A robot vacuum carries its water on the right, 0.28 kg at 67 mm from the middle, and needs ballast in its front left corner, made up of six alike pieces that together give at least 24 kg·mm to the left. From the robot's centre, x right and y rearward, the room on the flat chassis floor is 25 mm high and ends at x −71, at y −73 and at a wall of 162 mm radius about (0, 3); a column 10.5 mm thick stands at (−81, −83), and screws of 2.9 mm can enter the floor at (−94, −110) and (−118, −86). The place is dry but sees damp air, and 1,800,000 pieces are needed a year.

Dense and cheap to form, sheet steel suits a part that only has to be heavy. One solid block 18 mm thick couldn't be blanked, so the ballast is a stack of six 3 mm plates from one die.

The outline fills the corner. It follows the curved wall in short straight runs, 2 to 4 mm clear of it, and steps round the column. Each plate has about 1880 mm², or 1880 × 3 × 7.85 / 10⁶ = 0.044 kg. Six make 0.27 kg, centred 102 mm left of the middle: 27 kg·mm, above the 24 asked for.

Two holes of 3.4 mm take the long screws through the whole stack. They are wider than the sheet is thick, which spares the piercing punches. Corners have 3 mm radii.

The plates are pierced and blanked in one stroke, tumbled to take off the burrs so that they stack flat, and zinc plated against damp.

The model, in build123d:

```python
"""Counterweight. ."""

import math
from build123d import *

DRAFT = 0.6
WEIGHT_OUTLINE = [(-89, -76), (-138, -76), (-128, -93), (-112, -111), (-89, -128), (-79, -134), (-79, -93), (-89, -89)]
WEIGHT_SCREWS = [(-94, -110), (-118, -86)]
WEIGHT_T = 3


def polygon(points, corner=0, inset=0):
    area = sum(a[0] * b[1] - a[1] * b[0] for a, b in zip(points, [*points[1:], points[0]]))
    with BuildSketch() as outline:
        Polygon(*(points if area > 0 else points[::-1]), align=None)
        if inset:
            offset(amount=-inset, kind=Kind.INTERSECTION)
        if corner:
            fillet(outline.vertices(), corner)
    return outline.sketch


def drafted(outline, z0, z1, draft=DRAFT):
    """The outline, true at z0, drawn to z1 and narrowing on the way; a negative draft widens it."""
    solid = Solid.extrude(outline.face().moved(Pos(0, 0, z0)), (0, 0, z1 - z0))
    walls = [face for face in solid.faces() if abs(face.normal_at().Z) < 0.01]
    return solid.draft(walls, Plane((0, 0, z0), z_dir=(0, 0, z1 - z0)), draft) if draft else solid


def cone(at, d, z0, z1, draft=DRAFT):
    plane, high = Plane((*at, z0), x_dir=(1, 0, 0), z_dir=(0, 0, z1 - z0)), abs(z1 - z0)
    return Solid.make_cone(d / 2, d / 2 - high * math.tan(math.radians(draft)), high, plane) if draft else Solid.make_cylinder(d / 2, high, plane)


def pad(outlines, z0, z1, draft=DRAFT):
    add([drafted(outline, z0, z1, draft) for outline in (outlines if isinstance(outlines, list) else [outlines])])


def bore(points, d, z0, z1, draft=0):
    add([cone(at, d, z0, z1, draft) for at in points], mode=Mode.SUBTRACT)


with BuildPart() as weight:
    pad(polygon(WEIGHT_OUTLINE, 3), 0, WEIGHT_T, 0)
    bore(WEIGHT_SCREWS, 3.4, 0, WEIGHT_T)

result = weight.part
```
